Each load wheel of a pallet truck is carried ahead of the body by a leg. Dimensions run forward from the body's rear face, sideways from the centre line and up from the floor.

- Start at the body's cross plate, whose front face is at 640.
- End at 1,350, where two 20 mm wheel cheeks join it. They span 420 to 570 sideways.
- The wheel's axle is at 1,495 and brings up to 13.4 kN upward.
- Keep everything inside 420 free: forks and pallets pass there.
- A 30 mm mast support stands on top, 440 to 470 sideways, at height 130.
- One 20 mm stiffening rib will be welded on top, 478 to 498 sideways, and one below, 495 to 515.
- Stay at least 60 above the floor.
- The truck has one leg on each side, so 200 are needed a year.

The height is squeezed between the floor and the mast support, so the strength has to come from solid section. I use S355 plate 60 mm thick, its underside 70 mm above the floor, and flame-cut the outline.

The bar is 105 mm wide for most of its length. At the cross plate the moment is 13.4 kN × 0.855 m = 11.5 kNm; over a section modulus of 105 × 60² / 6 = 63 cm³ that is 182 MPa, about half of the plate's yield.

The inner edge runs straight at 420 to leave the pallet's space free. From 1,215 forward the outer edge flares to 570, so both cheeks butt against full-thickness steel. The outline has no holes or machined faces. Turned over, the same piece fits the other side.

CAD program (build123d, mm):

```python
"""Leg. z = 0 is its underside, 70 mm above the floor."""

from build123d import *

BULKHEAD_X = 620
BULKHEAD_T = 20
FRONT_X = BULKHEAD_X + BULKHEAD_T
LEG_Y = 420
LEG_W = 105
LEG_T = 60
LEG_FLARE_X = 1215
LEG_END = 1350
CHEEK_T = 20
WHEEL_GAP = 110
CHEEK_OUT = LEG_Y + 2 * CHEEK_T + WHEEL_GAP


def outline(*points, mode=Mode.ADD):
    Polygon(*points, align=None, mode=mode)


with BuildPart() as part:
    with BuildSketch():
        outline((FRONT_X, LEG_Y), (LEG_END, LEG_Y), (LEG_END, CHEEK_OUT), (LEG_END - 15, CHEEK_OUT), (LEG_FLARE_X, LEG_Y + LEG_W),
                (FRONT_X, LEG_Y + LEG_W))
    extrude(amount=LEG_T)

result = part.part
```
